- Job: closes one cut-off corner of the square floor frame of a satellite's handling dolly.
- Datum: the frame's centre. Two side members meet here at right angles, with outer faces 595 mm from the centre. The corner is cut off 90 mm along each of them.
- The side members are steel box sections, 40 wide, 70 high, with 3 mm walls. Their ends are cut to share the angle with this part equally.
- A 12 mm steel plate is welded to its inner face and to those of both side members, flush with the top, and carries a jack.
- Load: up to 5.3 kN upward at the jack, 79 mm inside the part's middle line.
- Indoors, in a clean hall.
- Eight a year.

The jack stands inside the frame, so its force tends to twist the members round it. The side members share the load through the plate; if this short member took all the twist, it would be 5.3 kN × 79 mm = 419 N m. A closed box resists twist far better than a channel or an angle of the same weight. With the side members' own section, 40 by 70 by 3 mm, the shear stress is 419,000 / (2 × 37 × 67 × 3) = 28 MPa, which S235 carries easily.

The same section also lets all walls meet at the joints, so each weld runs round a full outline. The members turn 45 degrees at each end, so both ends are sawn at 22.5 degrees. That makes the part 127.3 mm long outside and 94.1 mm inside. It needs two saw cuts from stock and no drilling.

The part in FreeCAD (millimetres):

```python
"""Frame corner, built about its own middle: x runs along it, y points out of the frame and z up.
The frame's centre lies 757.8 mm away, toward -y."""

import math
import FreeCAD as App
import Part
from FreeCAD import Vector

FRAME_CUT = 90  # a square with its corners cut off
FRAME_W = 40
FRAME_H = 70
FRAME_WALL = 3


def rounded_bar(length, width, height, radius):
    bar = Part.makeBox(length, width, height, Vector(-length / 2, -width / 2, -height / 2))
    return bar.makeFillet(radius, [e for e in bar.Edges if e.BoundBox.XLength > length / 2])


def frame_length():
    """From mitre to mitre, along the middle of the box section."""
    return FRAME_CUT * math.sqrt(2) - FRAME_W * math.tan(math.pi / 8)


def frame_member(length):
    stock = length + 2 * FRAME_W
    member = rounded_bar(stock, FRAME_W, FRAME_H, FRAME_WALL + 1).cut(
        rounded_bar(stock, FRAME_W - 2 * FRAME_WALL, FRAME_H - 2 * FRAME_WALL, 1))

    # the mitres, drawn past the box section on every side
    slant = FRAME_W * math.tan(math.pi / 8)
    outline = Part.makePolygon([
        Vector(-length / 2 + slant, -FRAME_W, -FRAME_H),
        Vector(length / 2 - slant, -FRAME_W, -FRAME_H),
        Vector(length / 2 + slant, FRAME_W, -FRAME_H),
        Vector(-length / 2 - slant, FRAME_W, -FRAME_H),
        Vector(-length / 2 + slant, -FRAME_W, -FRAME_H),
    ])
    return member.common(Part.Face(outline).extrude(Vector(0, 0, 2 * FRAME_H)))


result = frame_member(frame_length())
Part.show(result)
```
